Upper half of the protective ball round a 36 g indoor toy quadcopter. LED light must show through its rim. Datum: ball centre, z up, joint at z = 0.

- Lower half: eight tabs, 4° long, at 17° and 73° in each quarter, rise 1.3 mm between radii 64.5 and 65.25.
- Frame eyes: radius 63.4, at 45° and every 90°; 4 mm across, 3.8 high, centred on z = 0, bored 2.6. Screws 1.2 × 4 come up through them, heads at z = −2.7.
- Frame tips at 0° and 180°: 3.8 wide, radii 63 to 66.05, up to z = 6.3. Their feet are 6.6 wide and reach z = 1.8 from radius 64.55.
- LED strips: 2.7 high, 0.7 thick, outer radius 66.15; leads enter 5.4 mm beside each tip's middle.
- Propellers sweep to radius 59.6, below z = 11.
- Falls from 850 mm. Room: 150 across, 70 high.
- 60,000 a year.

The half must flex in a fall, weigh little and pass light, so it is moulded in natural PP. It opens along the polar axis. Every window wall has 0.6° of draft, so the web needs no slides.

The ribs are 0.95 mm thick and about 1 mm wide. They thicken below z = 9.5 where they join the ring. At radius 63.4 there, they leave 3.8 mm to the propeller tips.

The ring has 0.8 mm walls round a channel from radius 64.4 to 66.2, which holds strips, tabs and feet. Four 2.5 mm posts pass through the eyes. Their 0.95 mm pilots take 3.2 mm of each screw, its point included. Slots 4.3 mm wide let the frame's tips through, and notches 1.2 mm wide admit the strip leads.

The crown is cut flat at z = 60.55, which gives four of its bars small lands for the gates.

The part in build123d (millimetres):

```python
"""Upper cage."""

import math
from build123d import *

DRAFT = 1
BALL_R, RIB_T, WEB_DRAFT = 65, 0.95, 0.6
RING_OUT, RING_IN, RING_H, RING_WALL, RING_EDGE = 67, 63.6, 2.7, 0.8, 0.9
CHANNEL_IN, CHANNEL_OUT, CHANNEL_H = RING_IN + RING_WALL, RING_OUT - RING_WALL, RING_H - RING_WALL
FOOT_H = 9.5  # the ribs thicken from here down to the ring
CROWN_Z, WINDOW_R = 60.55, 0.6
SIDE_RIBS = [((65.8, 6.5), (56.6, 15), (44.2, 18.3), 1), ((48.3, 45.4), (46.2, 21.8), (33.2, 9.8), 1), ((58.8, 30.8), (57.4, 23), (56.2, 15.3), 0.9)]
CROSS_BARS = [((60.6, -11.8), (62.2, 0), (60.6, 11.8), 1.1), ((49.2, 34.3), (42.6, 42.6), (34.3, 49.2), 1.1)]
BAR_EDGES = [(0, 14.8, 17, 16), (45, 21.3, 23.4, 20)]  # each cross bar: direction, height of its lower edge, height and radius of its upper edge
CROWN_RIBS = [((49.7, 17.6), (41.3, 0), (33, -10.1), 1.1)]
CROWN_BARS = [((23, -14), (23.6, 0), (23, 14), 1.2), ((33.6, 9.8), (18.2, 18.2), (9.8, 33.6), 1.2)]
EYE_R = 63.4
EYE_D = 4
LUG_D, POST_D = 4.4, 2.5
STRIP_FEED, FEED_W, FEED_H = 5.4, 1.2, 0.7  # where a strip's leads pass the ring's inner wall, beside the frame's tip
SMALL_PILOT = 0.95
TIP_IN = 63
TIP_W = 3.8


def tan(angle):
    return math.tan(math.radians(angle))


def polar(radius, angle):
    return radius * math.cos(math.radians(angle)), radius * math.sin(math.radians(angle))


def outline(corners, radius=0.0, inset=0.0):
    """A sketch through the corners, drawn in by inset and then rounded."""
    area = sum(a[0] * b[1] - a[1] * b[0] for a, b in zip(corners, [*corners[1:], corners[0]]))
    with BuildSketch() as sketch:
        Polygon(*(corners if area > 0 else corners[::-1]), align=None)
        if inset:
            offset(amount=-inset, kind=Kind.INTERSECTION)
        if radius:
            fillet(sketch.vertices(), radius)
    return sketch.sketch


def block(x0, x1, y0, y1, z0, z1):
    return Solid.make_box(abs(x1 - x0), abs(y1 - y0), abs(z1 - z0), Plane((min(x0, x1), min(y0, y1), min(z0, z1))))


def pin(d, z0, z1, draft=DRAFT):
    """A round post or hole that is d across at z0 and narrows toward z1."""
    plane, h = Plane((0, 0, z0), x_dir=(1, 0, 0), z_dir=(0, 0, 1 if z1 > z0 else -1)), abs(z1 - z0)
    return Solid.make_cone(d / 2, d / 2 - h * tan(draft), h, plane) if draft else Solid.make_cylinder(d / 2, h, plane)


def prism(sketch, z0, z1, draft=0.0):
    """The sketch drawn from z0 to z1, narrowing by the draft."""
    with BuildPart() as solid:
        extrude(sketch, amount=abs(z1 - z0), taper=draft)
        if solid.part.center().Z * (z1 - z0) < 0:
            mirror(about=Plane.XY, mode=Mode.REPLACE)
    return Pos(0, 0, z0) * solid.part


def oblong(width, depth, radius=0.0, at=(0, 0)):
    x, y = at
    return outline([(x - width / 2, y - depth / 2), (x + width / 2, y - depth / 2), (x + width / 2, y + depth / 2), (x - width / 2, y + depth / 2)], radius)


def rib_plan(start, middle, end, width):
    """One rib in the ring's plane; it is drawn wider by the draft that it loses on its way up to the ball."""
    arc, sides = Edge.make_three_point_arc(start, middle, end), []
    for way in (1, -1):
        heights = [math.sqrt(max((BALL_R - RIB_T / 2) ** 2 - (arc @ t).length ** 2, 0)) for t in (0, 0.5, 1)]
        sides.append([arc @ t + (arc % t).cross(Vector(0, 0, way)) * (width / 2 + h * tan(WEB_DRAFT)) for t, h in zip((0, 0.5, 1), heights)])
    with BuildSketch() as sketch:
        with BuildLine():
            ThreePointArc(*sides[0])
            ThreePointArc(*sides[1])
            Line(sides[0][0], sides[1][0])
            Line(sides[0][2], sides[1][2])
        make_face()
    return sketch.sketch


def cage_windows(ribs, bars, opening=0.0):
    """The windows between the ribs, seen from above, with rounded corners."""
    strips = [rib_plan(*rib) for rib in ribs]
    strips += [strip.mirror(Plane.XZ) for strip in strips] + [rib_plan(*bar) for bar in bars]
    with BuildSketch() as web:
        Circle(BALL_R + 0.3)
        if opening:
            Circle(opening, mode=Mode.SUBTRACT)
        for strip in strips:
            with PolarLocations(0, 4):
                add(strip, mode=Mode.SUBTRACT)
    windows = []
    for face in web.faces():
        sides = [edge for edge in face.outer_wire().order_edges() if edge.length > 1.6]
        corners = [(before @ 1 + side @ 0) / 2 for before, side in zip(sides[-1:] + sides, sides)]
        window = Face(Wire([Edge.make_three_point_arc(a, side @ 0.5, b) for side, a, b in zip(sides, corners, corners[1:] + corners)]))
        windows.append(window.fillet_2d(WINDOW_R, [v for v in window.vertices() if Vector(v).length < BALL_R - 1]))
    return windows


def window_core(window):
    """The window drawn up from the ring through the ball, widening by the draft."""
    sides, grow = list(window.outer_wire().order_edges()), BALL_R * tan(WEB_DRAFT)
    if sum((side @ 0).cross(side @ 0.5).Z + (side @ 0.5).cross(side @ 1).Z for side in sides) < 0:
        grow = -grow
    out = lambda side, t: (side % t).cross(Vector(0, 0, 1))
    mitres = [(out(a, 1) + out(b, 0)) / (1 + out(a, 1).dot(out(b, 0))) for a, b in zip(sides[-1:] + sides, sides)]
    levels = []
    for z, by in ((RING_H, 0), (RING_H + BALL_R, grow)):
        corners = [side @ 0 + mitre * by + Vector(0, 0, z) for side, mitre in zip(sides, mitres)]
        middles = [side @ 0.5 + out(side, 0.5) * by + Vector(0, 0, z) for side in sides]
        levels.append(Wire([Edge.make_three_point_arc(*arc) for arc in zip(corners, middles, corners[1:] + corners)]))
    return Solid.make_loft(levels, ruled=True)


def ball_room():
    """What the ribs enclose."""
    inner = BALL_R - RIB_T
    foot = math.degrees(math.asin(FOOT_H / inner))
    with BuildPart() as room:
        with BuildSketch(Plane.XZ):
            with BuildLine():
                Polyline((0, inner), (0, 0), (RING_IN, 0), polar(inner, foot))
                CenterArc((0, 0), inner, foot, 90 - foot)
            make_face()
        revolve()
    return room.part


def cage_half(windows):
    """Web, ring channel and the four lugs that hold the frame's eyes."""
    with BuildPart() as half:
        add(Solid.make_sphere(BALL_R, angle1=0), rotation=(0, 0, 3))
        add(ball_room(), rotation=(0, 0, 3), mode=Mode.SUBTRACT)
        add([window_core(window) for window in windows], mode=Mode.SUBTRACT)
        for angle, low, high, radius in BAR_EDGES:
            arch = next(window for window in windows if window.is_inside(polar(math.sqrt(BALL_R ** 2 - low ** 2), angle)))
            with PolarLocations(0, 4):
                add(Pos(*polar(-0.8, angle)) * window_core(arch) & pin(2 * BALL_R, FOOT_H + 1, low, 0), mode=Mode.SUBTRACT)
            with PolarLocations(0, 4, angle):
                add(Solid.make_cylinder(radius, 8, Plane((BALL_R - 7, 0, high + radius), z_dir=(1, 0, 0))) & block(0, BALL_R + 1, -11, 11, 0, high + 6), mode=Mode.SUBTRACT)
        with BuildSketch(Plane.XZ) as section:
            Polygon((RING_IN + 0.4, 0), (RING_OUT, 0), (RING_OUT - RING_H * tan(DRAFT), RING_H), (RING_IN + 0.4, RING_H), align=None)
            fillet(section.vertices().group_by(Axis.Y)[-1].sort_by(Axis.X)[-1], RING_EDGE)
        revolve()
        with BuildSketch(Plane.XZ):
            Polygon((CHANNEL_IN, 0), (CHANNEL_OUT, 0), (CHANNEL_OUT - 0.05, CHANNEL_H), (CHANNEL_IN + 0.05, CHANNEL_H), align=None)
        revolve(mode=Mode.SUBTRACT)
        with PolarLocations(EYE_R, 4, 45):
            add(pin(LUG_D, CHANNEL_H, RING_H, 0))
            add(pin(EYE_D + 0.3, 0, CHANNEL_H, 0), mode=Mode.SUBTRACT)
    return half.part


with BuildPart() as cage:
    add(cage_half(cage_windows(SIDE_RIBS + CROWN_RIBS, CROSS_BARS + CROWN_BARS)))
    split(bisect_by=Plane.XY.offset(CROWN_Z), keep=Keep.BOTTOM)  # lands for the gates
    with PolarLocations(EYE_R, 4, 45):
        add(pin(POST_D, CHANNEL_H, -CHANNEL_H, 0.5))  # passes through the eye
        add(pin(SMALL_PILOT, -CHANNEL_H, CHANNEL_H, 0), mode=Mode.SUBTRACT)
    with PolarLocations(0, 2):
        add(prism(oblong(CHANNEL_OUT - TIP_IN + 1, TIP_W + 0.5, 0.5, ((CHANNEL_OUT + TIP_IN - 1) / 2, 0)), 0, RING_H), mode=Mode.SUBTRACT)
        add(block(TIP_IN - 1, CHANNEL_IN + 0.3, STRIP_FEED - FEED_W / 2, STRIP_FEED + FEED_W / 2, 0, FEED_H), mode=Mode.SUBTRACT)

result = cage.part
```
